- Swinging arm and gearbox body for the right wheel of a robot vacuum cleaner; 300,000 a year.
- Datum, mm, wheel raised: x outward from the robot's middle, y rearward from the wheel axle, z above the floor.
- Pivot: 3 mm grooved pin (ISO 8743, 32 long, ridges at least 3.15 across from x 108.2 to 124.2) at y −66, z 21, in lugs whose faces are at x 103.7 and 129.1.
- At z 36: motor y −54, 2 mm gear pins y −39 and −21, wheel y 0.
- Motor: face x 126.8, pointing inward, 10 mm boss, two M2.5 screws 16 apart.
- Output bush: 13 outside, flange 16 by 1. The wheel's middle is at x 117.5.
- A lid closes the gears at x 134.8, on three 2.2 mm thread-forming screws: two at y −33, z 20 and 51.2, one at y 21.5, z 36. A fixed rib at x 135.2 to 137.6 stops the lid, and so the arm, on its way up.
- Spring: pulls 9.6 N rearward at x 132, y −50, z 66.
- After 22° of drop it meets a fixed upright face at y −30, z 54 to 60.
- Drop switch: lever 10.8 long at x 138.9 to 142.1, hinged at y −30.7, z 66.5. The spring's peg turns it as the wheel drops.
- Loads: 15 N upward and 12 N sideways at the tyre.

Motor, gears and wheel must keep their distances while the arm swings, so one moulding holds them all. It is a shallow ABS tub with a 2 mm floor and walls that thin from 1.4 mm at the floor to 1.26 mm at the rim, open outward, moulded with a straight pull.

Sideways load decides the pivot. With 12 N where the tyre meets the floor, 66 mm behind the pin and 21 mm below it, the couple is 12 × 69.3 = 831 N mm, and lugs 25.4 mm apart see 831 / 25.4 = 33 N each. Gussets on both faces of the neck lead the sideways load into the barrel. The barrel's bore is straight over only 5.5 mm and tapers open from there to both ends, so the couple passes through the pin's ridges. These bed in over their full 16 mm, since the bore has opened to only 3.07 mm where they end. Averaged over the pin's width, they press on the ABS with at most 6 × 831 / (3 × 16²) = 6.5 MPa, far below its yield of about 40 MPa.

The spring's peg stands 45 mm above the pivot and gives 9.6 × 45 / 66 = 6.5 N at the tyre. A brace reaches to within 0.8 mm of the spring's line. The horn below the peg has a flat that lies fully on the stop at 22°.

The model, in FreeCAD:

```python
"""Right wheel arm. It is built with x outward and mirrored at the end, so in the finished solid outward is -x."""

import math
import FreeCAD as App
import Part
from FreeCAD import Vector

DRAFT = 0.6
WALL = 2
PILOT = 1.7
BOSS = 5
TIGHT, SNUG = 0.04, 0.025  # seats in plastic for pins that are knurled, grooved or shut in: from 3 across, and smaller
LEAD_IN = 0.3  # chamfer at the mouth of a seat or bearing
PIN_SKIN = 0.5
WHEEL_D = 72
AXLE = (0, WHEEL_D / 2)
PIVOT, DROP = (-66, 21), 22
PINION_TEETH, WHEEL_TEETH = 12, 48  # three stages of 4:1
MODULES = (0.5, 0.6, 0.7)
STAGE = [m * (PINION_TEETH + WHEEL_TEETH) / 2 for m in MODULES]
WHEEL_MOTOR, FIRST_GEAR, SECOND_GEAR = [(AXLE[0] - sum(STAGE[k:]), AXLE[1]) for k in range(3)]
ARM_X = 126.8
ARM_SPLIT = 134.8
ARM_R, ARM_NOSE_R = 19.5, 12.3
BUSH = (10, 13, 16, 4, 1)  # bore, outside, flange, length and the flange's thickness
ARM_SCREWS = [(-33, 51.2), (-33, 20), (21.5, 36)]
SPRING_PEG = (-50, 66)
SPRING_X = 132
BARREL_X = 104
STOP_X = (135.2, 137.6)  # the rib that stops the arm on its way up
HORN_STOP = (-30, 54, 60)  # where the hanging arm's horn lies flat on a second rib: y, and from z to z
BIG_MOTOR = (27.7, 37.8, 2.3, 7.6, 10, 16, 2.5, 0.45)  # size 385
MOTOR_SEAT = 1.5


def swung(point, centre, angle):
    p = App.Rotation(Vector(0, 0, 1), angle).multVec(Vector(point[0] - centre[0], point[1] - centre[1], 0))
    return centre[0] + p.x, centre[1] + p.y


def closing(x0, x1, draft):
    """How far walls with this draft move inward from x0 to x1."""
    return abs(x1 - x0) * math.tan(math.radians(draft))


def poly(x0, x1, draft, *corners):
    """A convex polygon, its (y, z) corners listed anticlockwise, narrowing from x0 to x1."""
    start = [Vector(x0, y, z) for y, z in corners]
    inward = [Vector(1, 0, 0).cross(b - a).normalize() for a, b in zip(start, start[1:] + start[:1])]
    way, d = Vector(x1 - x0, 0, 0), closing(x0, x1, draft)
    end = [p + way + (m + n) * (d / (1 + m.dot(n))) for p, m, n in zip(start, inward[-1:] + inward[:-1], inward)]
    return Part.makeLoft([Part.makePolygon(c + c[:1]) for c in (start, end)], True, True)


def discs(d, x0, x1, *at, draft=None):
    """Round bosses or holes, narrowing from x0 to x1; up to 3 high they need no draft."""
    draft = DRAFT * (abs(x1 - x0) > 3) if draft is None else draft
    way, solids = Vector(x1 - x0, 0, 0), []
    for y, z in at:
        base = Vector(x0, y, z)
        if draft:
            solids.append(Part.makeCone(d / 2, d / 2 - closing(x0, x1, draft), way.Length, base, way))
        else:
            solids.append(Part.makeCylinder(d / 2, way.Length, base, way))
    return solids


def belt(x, circles):
    """A belt round circles (centre, radius) that are listed anticlockwise."""
    rim = lambda c, a: Vector(x, c[0][0] + c[1] * math.cos(a), c[0][1] + c[1] * math.sin(a))
    steps = list(zip(circles, circles[1:] + circles[:1]))
    out = [math.atan2(b[1] - a[1], b[0] - a[0]) - math.acos((r - s) / math.dist(a, b)) for (a, r), (b, s) in steps]
    edges = []
    for k, (here, there) in enumerate(steps):
        middle = out[k - 1] + (out[k] - out[k - 1]) % math.tau / 2
        edges.append(Part.Arc(rim(here, out[k - 1]), rim(here, middle), rim(here, out[k])).toShape())
        edges.append(Part.LineSegment(rim(here, out[k]), rim(there, out[k])).toShape())
    return Part.Wire(edges)


def lobes(x0, x1, draft, *circles):
    """The solid inside a belt, narrowing from x0 to x1."""
    d = closing(x0, x1, draft)
    return Part.makeLoft([belt(x0, circles), belt(x1, tuple((c, r - d) for c, r in circles))], True, True)


def holes(d, x0, x1, *at):
    return discs(d, x0, x1, *at, draft=0)


def mouths(d, x0, x1, *at):
    """Lead-ins at x0, for holes that run on toward x1."""
    return discs(d + 2 * LEAD_IN, x0, x0 + math.copysign(LEAD_IN + 0.1, x1 - x0), *at, draft=45)


def seats(d, x0, x1, *at):
    """Holes for pins, shafts and bushes, with a lead-in at x0."""
    return holes(d, x0, x1, *at) + mouths(d, x0, x1, *at)


def pilots(d, x0, x1, *at):
    """Cored holes for thread-forming screws, a little wide at the mouth."""
    return discs(d + 0.1, x0, x1, *at, draft=0.55)


def arm_plan(x0, x1, draft, grow=0):
    return lobes(x0, x1, draft, (WHEEL_MOTOR, ARM_NOSE_R + grow), (AXLE, ARM_R + grow))


def neck(x0, x1, draft):
    return lobes(x0, x1, draft, (PIVOT, 4.2), (WHEEL_MOTOR, ARM_NOSE_R - 0.3))


def motor_screws(at, motor=BIG_MOTOR):
    return [(at[0], at[1] + s * motor[5] / 2) for s in (1, -1)]


def make_wheel_arm():
    floor = ARM_X + WALL
    stop, _, top = HORN_STOP

    part = arm_plan(ARM_X, ARM_SPLIT, 1).fuse(discs(BOSS, ARM_X, ARM_SPLIT, *ARM_SCREWS, draft=1))
    ears = discs(BOSS, ARM_SPLIT, floor, *ARM_SCREWS, draft=-DRAFT)
    part = part.cut(arm_plan(ARM_SPLIT, floor, DRAFT, -1.4).cut(ears))

    horn = [
        lobes(floor, ARM_X, 1, (WHEEL_MOTOR, 8), (SPRING_PEG, 3.5)),
        poly(floor, ARM_X, 1, WHEEL_MOTOR, swung((stop, top - 25), PIVOT, DROP), swung((stop, top), PIVOT, DROP),
             (SPRING_PEG[0] - 1.5, SPRING_PEG[1] + 3)),
    ]
    part = part.fuse([neck(floor, ARM_X, 1)] + horn).removeSplitter()

    # Gussets on both faces of the neck carry a side load on the wheel into the barrel
    gusset = neck(ARM_X, 118, DRAFT).common(discs(17, ARM_X, 118, PIVOT)[0])
    gusset = gusset.cut(discs(BIG_MOTOR[0] + 0.6, ARM_X, 118, WHEEL_MOTOR, draft=-DRAFT))
    part = part.fuse(gusset)
    toe = ARM_SPLIT - 0.4  # its toe passes the lug on the way in
    gusset = neck(floor, toe, DRAFT).common(
        poly(floor, toe, DRAFT, (PIVOT[0] - 2, PIVOT[1] - 0.4), (0, PIVOT[1] - 0.4), (0, 50), (PIVOT[0] - 2, 50)))
    gusset = gusset.cut([arm_plan(floor, toe, -DRAFT, -1)] + discs(10.8, floor, toe, PIVOT, draft=-DRAFT))
    part = part.fuse(gusset)

    part = part.fuse(discs(7.4, ARM_X, BARREL_X, PIVOT))
    part = part.fuse(discs(4.4, floor, STOP_X[1] + 4, SPRING_PEG))  # takes the spring and works the drop switch
    # braces it, up to the spring's hook, against a pull on the wheel
    brace = lobes(floor, SPRING_X - 0.8, 1.5, (WHEEL_MOTOR, 7.5), ((SPRING_PEG[0] - 0.8, SPRING_PEG[1]), 2.5))
    part = part.fuse(brace.cut(arm_plan(floor, SPRING_X - 0.8, -1.5, -1)))
    part = part.fuse(discs(BUSH[2] + 4, ARM_X, ARM_X - WALL, AXLE)).removeSplitter()

    part = part.cut(holes(BUSH[2] + 0.2, floor, floor - BUSH[4], AXLE))  # the bush stops on its flange
    part = part.cut(seats(BUSH[1] - 0.1, floor - BUSH[4], ARM_X - WALL, AXLE))

    # pads behind the pins' blind holes
    motor = discs(BIG_MOTOR[0] + 0.2, ARM_X, ARM_X - 0.6, WHEEL_MOTOR)[0]
    part = part.fuse([pad.cut(motor) for pad in discs(4.6, ARM_X, ARM_X - 0.6, FIRST_GEAR, SECOND_GEAR)])
    part = part.removeSplitter()

    part = part.cut(holes(3 - TIGHT, 113.5, 119, PIVOT))
    part = part.cut(discs(3 - TIGHT, 113.5, BARREL_X, PIVOT, draft=-DRAFT))
    part = part.cut(mouths(3.15, BARREL_X, floor, PIVOT))
    part = part.cut(discs(3 - TIGHT, 119, floor, PIVOT, draft=-DRAFT))
    part = part.cut(seats(BIG_MOTOR[4] + 0.1, ARM_X, floor, WHEEL_MOTOR))
    part = part.cut(holes(2.8, ARM_X, floor, *motor_screws(WHEEL_MOTOR)))
    part = part.cut(holes(5.3, ARM_X + MOTOR_SEAT, floor, *motor_screws(WHEEL_MOTOR)))
    part = part.cut(seats(2 - SNUG, floor, ARM_X + PIN_SKIN, FIRST_GEAR, SECOND_GEAR))
    part = part.cut(pilots(PILOT, ARM_SPLIT, ARM_X + 1.2, *ARM_SCREWS))
    return part.removeSplitter()


piece = make_wheel_arm()

result = piece.mirror(Vector(0, 0, 0), Vector(1, 0, 0))
Part.show(result)
```
